- Closes the gap inside a treadmill's belt loop, under the deck's front edge, so that fingers can't reach the roller and its drive.
- Datum: the deck's underside at its front edge, on the middle line.
- Deck: painted birch plywood, 654 mm wide.
- The returning belt, 480 mm wide, runs 24.5 mm below the datum and must not be touched, even when the deck gives under a step.
- A fixed steel sheet stands across the front edge; its notch for the belt is 500 mm wide.
- The roller's surface is 35 mm in front of the edge.
- Load: a pushing finger. Three a year.

Without a guard, a slot of 24.5 mm is open between deck and belt. A batten 18 mm high leaves 6.5 mm, too little for a finger, yet enough for the deck to sink on its supports without touching the belt.

The batten is 494 mm long and so fits the 500 mm notch with 3 mm at each end. It starts flush with the deck's edge, which keeps it 35 mm from the roller, and runs 25 mm back. That width gives the glue joint a face of 494 x 25 mm.

It is sawn from birch plywood, like the deck. The two swell alike, glue together well and are painted in one go. The load is only a finger's push, so it needs no screws or holes.

The part in CadQuery (millimetres):

```python
"""Nip guard."""

import cadquery as cq

NIP_GUARD = (494, 25, 18)


def make_nip_guard():
    """Fills the belt's loop under the deck's front edge, so that no finger gets to the drive."""
    w, d, h = NIP_GUARD
    return cq.Workplane("XY").box(w, d, h, centered=(True, False, False)).translate((0, 0, -h))


result = make_nip_guard()
```
